A camera nods on a shaft between two side plates. Design the right one, 200 a year; it also fixes the shaft's place endways.

Datum: the tilt axis, and the plate's inner face, 22 mm from the head's middle. Positions are behind/above the axis, minus meaning ahead or below. The bearing is a 6001 (12 × 28 × 8). The base block's M4 screws pass at 60/−86 and 91/−86. The worm drive's M4 screws end here, at −12/−56 and 18/−56, with pressed 4 mm dowels at −3/−56 and 26/−56. Pressed 4 mm stop pins go at 16.5/14.9 and 21.4/−5.7. A home sensor's M3 screw is at 27.2/12.7; the head's covers need M3 at 75/−80 and 44/−24.

Stay within 35 ahead, 96 below and 98 behind; the roof slopes from 80 behind and 3 below the axis to 35 above and 4 behind it. The camera's cradle turns on the shaft from 11 outside the inner face. A 50 N sideways knock lands 224 ahead of the axis.

The bearing decides the thickness: 8 mm of seat plus a 2 mm shoulder makes a 10 mm plate. A 24 mm hole through the shoulder clears the shaft and lets the bearing be pushed out. The shoulder takes the shaft's end thrust towards this side. It doesn't hold it the other way: a bearing that only slips into its 28 mm seat lets the shaft shift 0.3 mm before the left plate's shoulder stops it. So I bond the outer ring into this seat with a medium-strength retaining compound, which still lets it be pushed out. The knock's 50 N endways, over π × 28 × 7 = 616 mm² of bond, is 0.08 N/mm²; such a compound holds several.

The knock turns the shaft by 50 × 224 = 11.2 N m. Over two bearings 52 mm apart that is 215 N on each, which is little for a plate this thick.

I mill it from 6061 aluminium. The seat, the dowel holes and the stop-pin holes are all cut from the inner face at one clamping, because together they set the worm's mesh and the ends of the tilt. Holes for pressed pins are 3.98. The outline runs down and back from the bearing to the base block, and its upper rear edge slopes to stay under the roof. It is anodised, with the fits masked.

The part in build123d (millimetres):

```python
"""Right cheek, in the robot's coordinates: x to its left, y behind, z up. The tilt axis is at y 52, z 1370, and the inner face at x -22."""

import math
from build123d import *

TOP_Z = 982
PAN_Y = 130
MODULE = 1
TEETH = 50
WORM_D = 14
CENTRES = (MODULE * TEETH + WORM_D) / 2
MOUNT = 22  # from the wheel's middle to the plate that carries the drive
CARRIER_WEB = (20, 28)
CARRIER_BOLTS, CARRIER_DOWELS = ([(x, -CENTRES - sum(CARRIER_WEB) / 2) for x in row] for row in ((-12, 18), (-3, 26)))
SENSOR, SENSOR_SCREW_R, STOP_R = (17, 8, 4), 30, 22.2  # the flag meets a stop pin just past each end of the range
PAN_HOME, TILT_HOME, TILT_STOPS = 0, 25, (17, -40)
DOWEL_HOLE = 3.98
TILT_PLAY = 0.3
TILT_BEARING = (12, 28, 8)
TILT_SHOULDER = 24
PLATE_T = 12
PAN_GEAR_Z = TOP_Z - PLATE_T - MOUNT
TILT_Y, TILT_Z = 52, 1370
HEAD_SCREWS = [(127, 1290), (96, 1346)]
HEAD_BASE_SCREWS = [(112, 1284), (143, 1284)]
CHEEK_T = 10
CHEEK = [(32, 1308), (106, 1277), (148, 1277), (148, 1298), (112, 1326), (90, 1386), (62, 1400), (40, 1393), (30, 1375)]
UP = (0, 0, 1)
DOWN = (0, 0, -1)
LEFT = (1, 0, 0)
RIGHT = (-1, 0, 0)
BEHIND = (0, 1, 0)
BELOW = (Align.CENTER, Align.CENTER, Align.MAX)


def on(way, *points):
    """Places whose z points along way: where a screw's head bears, or a hole begins."""
    return [Plane(p, (0, way[0], 0) if way[0] else (1, 0, 0), way).location for p in points]


def along(places, by):
    return [at * Pos(0, 0, by) for at in places]


def polar(r, degrees):
    return r * math.cos(math.radians(degrees)), r * math.sin(math.radians(degrees))


def holes(places, d, depth):
    with Locations(*places):
        Cylinder(d / 2, depth, align=BELOW, mode=Mode.SUBTRACT)


def seat(place, d, depth):
    """A bored seat with its lead-in."""
    holes([place], d, depth)
    with Locations(place):
        Cone(d / 2, d / 2 + 0.5, 0.5, align=BELOW, mode=Mode.SUBTRACT)


def outline(*corners):
    """A face through corners (x, y) or (x, y, radius)."""
    with BuildSketch() as shape:
        with BuildLine():
            Polyline([c[:2] for c in corners], close=True)
        make_face()
        for x, y, r in (c for c in corners if len(c) == 3):
            fillet(shape.vertices().sort_by_distance((x, y, 0))[0], r)
    return shape.sketch if shape.face().normal_at().Z > 0 else Sketch([-shape.face()])


pan_drive = Plane((0, PAN_Y, PAN_GEAR_Z), RIGHT, DOWN).location
tilt_drive = Plane((0, TILT_Y, TILT_Z), BEHIND, LEFT).location
worm_drives = [(pan_drive, PAN_HOME), (tilt_drive, TILT_HOME)]
gears = [at * Rot(0, 0, home) for at, home in worm_drives]
sensor_screw = Pos(SENSOR_SCREW_R, 0, SENSOR[2] - MOUNT)
pan_stops = on(UP, (*polar(STOP_R, PAN_HOME + 180), -MOUNT))
tilt_stops = on(UP, *[(*polar(STOP_R, TILT_HOME + angle), -MOUNT) for angle in TILT_STOPS])
stop_pins = [pan_drive * at for at in pan_stops] + [tilt_drive * at for at in tilt_stops]


def cheek(s):
    """A side plate of the head, with the tilt bearing's seat on its inner face"""
    with BuildSketch(Plane.YZ.offset(s * MOUNT)) as side:
        add(outline(*[(y, z, 4) for y, z in CHEEK]))
    extrude(side.sketch, s * CHEEK_T)
    inner = lambda points: on((-s, 0, 0), *[(s * MOUNT, y, z) for y, z in points])
    seat(inner([(TILT_Y, TILT_Z)])[0], TILT_BEARING[1], TILT_BEARING[2] + TILT_PLAY * (s > 0))
    holes(inner([(TILT_Y, TILT_Z)]), TILT_SHOULDER, CHEEK_T)
    holes(inner(HEAD_BASE_SCREWS), 4.5, CHEEK_T)
    holes(inner(HEAD_SCREWS), 3, CHEEK_T)
    holes(inner([(TILT_Y + y, TILT_Z + z) for y, z in CARRIER_BOLTS]), 4.5 if s > 0 else 4, CHEEK_T)
    holes(inner([(TILT_Y + y, TILT_Z + z) for y, z in CARRIER_DOWELS]), DOWEL_HOLE, CHEEK_T)


with BuildPart() as plate:
    cheek(-1)  # the bearing's outer ring is bonded into this seat, and fixes the shaft endways; the left one floats
    holes(stop_pins[1:], DOWEL_HOLE, CHEEK_T)
    holes(along([gears[1] * sensor_screw], -SENSOR[2]), 3, CHEEK_T)

result = plate.part
```
